In a robot vacuum, a suction duct sits on top of the blower. Air that leaks in at this joint is suction lost at the floor.

- Datum: the axis of the blower's inlet.
- Both the inlet and the hole in the duct above it are 32 mm across.
- The blower's top is flat out to 27 mm radius. The duct's flat underside reaches 22.8 mm on its shortest side.
- The two faces are 1.5 mm apart.
- The blower hangs in soft mounts and vibrates; the duct is fixed. The joint must not carry the vibration across.
- Suction reaches 2,200 Pa. The air is filtered and at room temperature.
- The yearly need is 50,000.

Soft foam can fill the gap and still let the blower move, where a rigid spigot would pass on its vibration. It must be a closed-cell foam: squeezed by only a third, open cells would still let air through. The part is flat, so it is die-cut from sheet and needs no mould.

The ring is 2.3 mm thick and is squeezed to 1.5 mm, by about a third. That leaves some reserve for tolerance in the gap.

Its inner diameter is 33 mm, 0.5 mm clear of the inlet all round, so the foam does not hang into the air stream. The outer diameter is 45 mm, which just stays on the duct's narrowest side, 22.5 mm against 22.8 mm. Between them lies a 6 mm wide band, broad enough to handle and to hold adhesive.

The model, in CadQuery:

```python
"""Fan seal."""

import cadquery as cq

FAN_EYE = 32

t = 2.3

result = (
    cq.Workplane("XY")
    .circle((FAN_EYE + 13) / 2)
    .circle((FAN_EYE + 1) / 2)
    .extrude(t)
)
```
